Samples spin and dry in a heated bowl at full vacuum, up to 100 °C, in acid vapour; 1,000 bowls a year are needed, and 99 ml of spilled liquid must stay off the drive. In mm from the spindle's axis and the bowl's underside, the rotor sweeps 142 radius and the cover leaves 161 outside; the lid's pane lies 142 up and presses a gasket outside 154 radius with 8 kN; the bearing housing (nose 32, flange 78 across, three M4 on 33.5 radius) seats 23 up; fittings enter at the rear (R1/8, 96 up) and 45° to its right (R1/4, 122 up). Underneath sit a seal plate 126 across (six M4 on 56.5 radius, O-rings 85 and 95 × 2.5), a 300 W heater ring, 7 × 5, at 105 radius (four M4 on 113 radius), a heat cut-out (M3 at x −57 and −33, y −74; x runs to the right, y to the rear), a temperature probe (M4 at 48, −72), the earth wire (M4 at 100, −92), the motor bracket (M4 at ±78, ±25) and legs (M4 at ±122, ±45 and ±45, 78).

Aluminium spreads the heater's 300 W through floor and wall, and a PTFE coat keeps acid off it. At 1,000 a year the bowl is gravity die cast in A356, then turned where it must seal or run true. Its walls are drawn upright, but a die needs about 1° of draft, which is 2.2 mm over their 125 mm. So the casting carries up to that much more metal on both faces of the wall, and these are turned upright too.

The floor is 14 mm thick, and the heater's groove leaves 9 mm. Even a whole floor of 9 mm would see only about 1.2 × 0.101 × (151/9)² = 34 MPa. The threaded holes in the flat floor are blind and end at least 2.4 mm short of the inside, so they can't leak.

The 8 mm wall sees little stress. Its thickness gives the pipe threads length and the gasket groove room. The groove's inner wall leans outwards by about 0.7 mm, which holds the gasket's foot yet lets it be pulled out. The metal rim stays 3 mm below the pane, so the glass can sink without touching it.

The middle rises 22 mm as a dome over the drive. A spill spread round it is about 99,000 / 55,000 = 1.8 mm deep, as the fillets take up some of the floor. Inside corners have 10 mm fillets, which are easy to wipe.

The model, in CadQuery:

```python
"""Chamber. z = 0 is the bench, 120 mm below the bowl's underside; x runs to the right and y to the rear."""

from math import cos, radians, sin
import cadquery as cq

CHAMBER_R, BORE_R = 159, 151
RIM = 259
UNDER, BED, DOME = 120, 134, 156  # underside, floor, top of the dome
REBATE_R, REBATE_Z, DOVETAIL, GASKET_GROOVE = 154, 255, 0.8, (157.3, 251)  # gasket seat; its groove's outer wall and floor
WELL_R, WELL_TOP, NOSE_R = 40, 143, 16
O_RINGS, CORD, GROOVE = (85, 95), 2.5, (3.3, 1.9)
HEATER_R = 105
HEATER = (7, 5)
VENT_Z = 216
PUMP_Z = 242
PUMP_ANGLE = 45
R18, R14 = (9.73, 0.907), (13.16, 1.337)  # ISO 7-1 taper threads R1/8 and R1/4 in Rp ports, made up with PTFE tape
LEG_X = 134
CROSS_LEG_Y = 66
LEG_TOP = 122


def ring(r, count, start=0):
    return [(r * cos(radians(start + 360 * k / count)), r * sin(radians(start + 360 * k / count))) for k in range(count)]


HOUSING_SCREWS = ring(33.5, 3, 90)
PLATE_SCREWS = ring(56.5, 6)
HEATER_SCREWS = ring(113, 4, 45)
HANGER_SCREWS = [(x, y) for x in (-78, 78) for y in (-25, 25)]
LEG_SCREWS = [(x, y) for x in (-LEG_TOP, LEG_TOP) for y in (-45, 45)] + [(x, CROSS_LEG_Y + LEG_X - LEG_TOP) for x in (-45, 45)]
CUTOUT, CUTOUT_PITCH, PROBE, CHAMBER_EARTH = (-45, -74), 24, (48, -72), (100, -92)
CUTOUT_SCREWS = [(CUTOUT[0] + k * CUTOUT_PITCH / 2, CUTOUT[1]) for k in (-1, 1)]


def turned(*profile):
    """A solid of revolution about z, through (r, z)."""
    return cq.Workplane("XZ").polyline(profile).close().revolve(360, (0, 0, 0), (0, 1, 0))


def tapped(d, pitch, depth):
    """A blind tapped hole along +z, with the drill's run-on and point."""
    core, end = (d - pitch) / 2, depth + 3 * pitch
    return turned((0, 0), (d / 2, 0), (d / 2, depth), (core, depth), (core, end), (0, end + 0.6 * core))


CHAMBER_OUTSIDE = [(WELL_R, UNDER), (CHAMBER_R - 8, UNDER), (CHAMBER_R, UNDER + 8), (CHAMBER_R, REBATE_Z),
                   (GASKET_GROOVE[0], REBATE_Z), GASKET_GROOVE, (REBATE_R - DOVETAIL, GASKET_GROOVE[1]), (REBATE_R, RIM)]
CHAMBER_INSIDE = [(BORE_R, RIM), (BORE_R, BED), (54, BED), (47, DOME), (NOSE_R + 0.05, DOME)]
CHAMBER_WELL = [(NOSE_R + 0.05, WELL_TOP), (WELL_R, WELL_TOP)]
GROOVES = [((d + CORD) / 2, *GROOVE) for d in O_RINGS] + [(HEATER_R, HEATER[0] + 0.4, HEATER[1])]  # radius, width, depth
CHAMBER_TAPS = [((*p, UNDER), 4, 0.7) for p in [*PLATE_SCREWS, *HEATER_SCREWS, *HANGER_SCREWS, *LEG_SCREWS, PROBE, CHAMBER_EARTH]]
CHAMBER_TAPS += [((*p, WELL_TOP), 4, 0.7) for p in HOUSING_SCREWS] + [((*p, UNDER), 3, 0.5) for p in CUTOUT_SCREWS]
TAP_DEPTH = 8.5
PORTS = [(VENT_Z, 90, R18), (PUMP_Z, PUMP_ANGLE, R14)]  # height, angle, thread


def chamber_section():
    inside_corners = cq.selectors.BoxSelector((46, BED - 1, -1), (BORE_R + 1, DOME + 1, 1))
    return (
        cq.Sketch()
        .polygon([*CHAMBER_OUTSIDE, *CHAMBER_INSIDE, *CHAMBER_WELL, CHAMBER_OUTSIDE[0]])
        .vertices(inside_corners)
        .fillet(10)
        .reset()
        .vertices(">Y")
        .fillet(1)
        .reset()
    )


section = chamber_section()
for r, width, depth in GROOVES:
    section = section.push([(r, UNDER)]).rect(width, 2 * depth, mode="s").reset()

chamber = cq.Workplane("XZ").placeSketch(section).revolve(360, (0, 0, 0), (0, 1, 0))

for place, d, pitch in CHAMBER_TAPS:
    chamber = chamber.cut(tapped(d, pitch, TAP_DEPTH).translate(place))

for z, angle, (d, _) in PORTS:
    way = cq.Vector(cos(radians(angle)), sin(radians(angle)), 0)
    face = cq.Plane(origin=way * CHAMBER_R + cq.Vector(0, 0, z), xDir=(0, 0, 1), normal=way)
    chamber = chamber.cut(cq.Workplane(face).circle(d / 2).extrude(-12))

result = chamber
```
